The outer skin of a bench vortex mixer forms its deck, rear wall and sloped key panel. Origin: spindle axis, base plate's top face; x across, y rearward, z up; mm.

- It drops over the built drive: x ±158, y −93 to 84, 87 high.
- Through the deck: 20 legs at (±140.5,±66), whose 28 feet stay below it and end at z 85, and a 12 crank pin at (0,0), all circling at 1.8 radius; fixed 21.8 posts at (±167.5,0).
- Base screws, M4: (±177,84), (±177,−94).
- End caps meet it at x=±184.
- Rear: snap-in inlet, opening 47.5 x 27.5 in 1.5 sheet, x 85, z 56; M4 earth stud, x 48, z 66.
- Panel, as (x,distance below top edge): film 370 x 62; window 90 x 17 (0,14.5); lamp pane 8 x 8 (−58,21); keys (−58,43), (±19,32.5), (±19,53), (58,32.5), (58,53); stand-offs (±68,9), (±39,43).

60 W inside; ethanol wiping. 1,000 a year.

At 1,000 a year a large plastic mould pays off slowly, so the shell is one sheet of DC01 steel, laser-cut and folded five times. The end caps are welded on before powder coating. The sheet is 1.5 mm because the inlet's snaps are made for that wall.

The deck's top is 90 mm above the base, which leaves 1.5 mm over the drive. The panel slopes at 50° and is 73 mm long; between its bends about 66 mm stays flat for the 62 mm film.

- **Leg holes, 35 mm.** The 20 mm legs pass through when the housing is lowered; their 28 mm feet stay 3.5 mm below the deck. In use the 20 mm legs keep 7.5 − 1.8 = 5.7 mm of clearance.
- **Crank hole, 27 mm.** It leaves the circling pin the same 5.7 mm.
- **Post holes, 27 mm.** They clear the posts by 2.6 mm.

The bottom flanges are full width only at the screws. Between them they are cut back to pass the drive by 2 to 3 mm. Fifteen slots of 40 x 3 mm in the upright rear wall let warm air out.

CAD program (build123d, mm):

```python
"""Housing shell. Here z starts at the underside of the mixer's feet, 24 mm below the base plate's top face."""

from math import cos, radians, sin, tan
from build123d import *

FOOT_H = 14
BASE_T = 10
BASE_Y = -5
BASE_TOP = FOOT_H + BASE_T
CASE_SCREWS = [(x, BASE_Y + y) for x in (-177, 177) for y in (-89, 89)]
CORNER = 1
CASE_L, CASE_H, CASE_T, CASE_R = 382, 90, 1.5, 5
CASE_BACK, CASE_BROW, SLOPE, SLOPE_L = 95, -93, 50, 73  # y of the rear wall and of the panel's top edge
END_DEPTH = 7
SHELL_L = CASE_L - 2 * END_DEPTH
CASE_TOP = BASE_TOP + CASE_H
NOSE = (CASE_BROW - SLOPE_L * cos(radians(SLOPE)), CASE_TOP - SLOPE_L * sin(radians(SLOPE)))
CHIN = (NOSE[0] + (NOSE[1] - BASE_TOP) / tan(radians(SLOPE)), BASE_TOP)
CASE_CORNERS = [(CASE_BACK, BASE_TOP), (CASE_BACK, CASE_TOP), (CASE_BROW, CASE_TOP), NOSE, CHIN]
FLANGE_FRONT, FLANGE_BACK = -84, 78  # edges of the flanges that lie on the base
FLANGE_RELIEF = (320, 182, 3)  # between the screws they are cut back to pass the drive
LEG_HOLE, POST_HOLE, CRANK_HOLE = 35, 27, 27
CLINCH_HOLE, STANDOFF_HOLE, STUD_HOLE = 5.4, 4.2, 4
VENTS, VENT_Z, VENT_L, VENT_W = [-110 + 10 * i for i in range(15)], 70, 40, 3
INLET_AT, INLET_CUT = (85, 80), (47.5, 27.5)  # IEC 60320 C14 inlet with switch and fuse
CASE_EARTH = (48, 90)
PANEL = Plane((0, CASE_BROW, CASE_TOP), x_dir=(1, 0, 0), z_dir=(0, -sin(radians(SLOPE)), cos(radians(SLOPE))))
DISPLAY_Y = -14.5
WINDOW = (90, 17)
LAMP_WINDOW = (8, 8)
KEYS = {"short": (-58, -43, 16), "speed up": (-19, -32.5, 14), "speed down": (-19, -53, 14), "time up": (19, -32.5, 14),
        "time down": (19, -53, 14), "stop": (58, -32.5, 16), "start": (58, -53, 16)}  # x, y, diameter
KEY_PLACES = [key[:2] for key in KEYS.values()]
LAMP_AT = (-58, -21)
KEY_HOLE = 12
PANEL_SCREWS = [(side * x, y) for side in (-1, 1) for x, y in ((68, -9), (39, -43))]
LEGS = [(x, y) for x in (-140.5, 140.5) for y in (-66, 66)]
POST_X = 167.5
POSTS = [(-POST_X, 0), (POST_X, 0)]
REAR = Plane((0, CASE_BACK, 0), x_dir=(0, 0, 1), z_dir=(0, 1, 0))  # x is the height on it


def case_section(inset=0):
    """The housing as seen from its end, inset from the outside."""
    with BuildSketch() as section:
        Polygon(*CASE_CORNERS, align=None)
        fillet(section.vertices(), CASE_R)
        if inset:
            offset(amount=-inset)
    return section.sketch


with BuildPart() as shell:
    with BuildSketch(Plane.YZ):
        add(case_section())
        add(case_section(CASE_T), mode=Mode.SUBTRACT)
        with Locations(((FLANGE_FRONT + FLANGE_BACK) / 2, BASE_TOP)):
            Rectangle(FLANGE_BACK - FLANGE_FRONT, 4 * CASE_T, mode=Mode.SUBTRACT)
    extrude(amount=SHELL_L / 2, both=True)
    with BuildSketch(Plane.XY.offset(CASE_TOP)):
        Circle(CRANK_HOLE / 2)
        with Locations(*LEGS):
            Circle(LEG_HOLE / 2)
        with Locations(*POSTS):
            Circle(POST_HOLE / 2)
    with BuildSketch(PANEL):
        for place, size in (((0, DISPLAY_Y), WINDOW), (LAMP_AT, LAMP_WINDOW)):
            with Locations(place):
                RectangleRounded(*size, CORNER)
        for places, d in ((KEY_PLACES, KEY_HOLE), (PANEL_SCREWS, STANDOFF_HOLE)):
            with Locations(*places):
                Circle(d / 2)
    with BuildSketch(REAR):
        with Locations(INLET_AT[::-1]):
            RectangleRounded(*INLET_CUT[::-1], CORNER)
        with Locations(CASE_EARTH[::-1]):
            Circle(STUD_HOLE / 2)
        with Locations(*[(VENT_Z, x) for x in VENTS]):
            SlotOverall(VENT_L, VENT_W)
    with BuildSketch(Plane.XY.offset(BASE_TOP + CASE_T)):
        with Locations(*CASE_SCREWS):
            Circle(CLINCH_HOLE / 2)
        with Locations((0, BASE_Y)):
            RectangleRounded(*FLANGE_RELIEF)
    extrude(amount=-CASE_T, mode=Mode.SUBTRACT)

result = shell.part
```
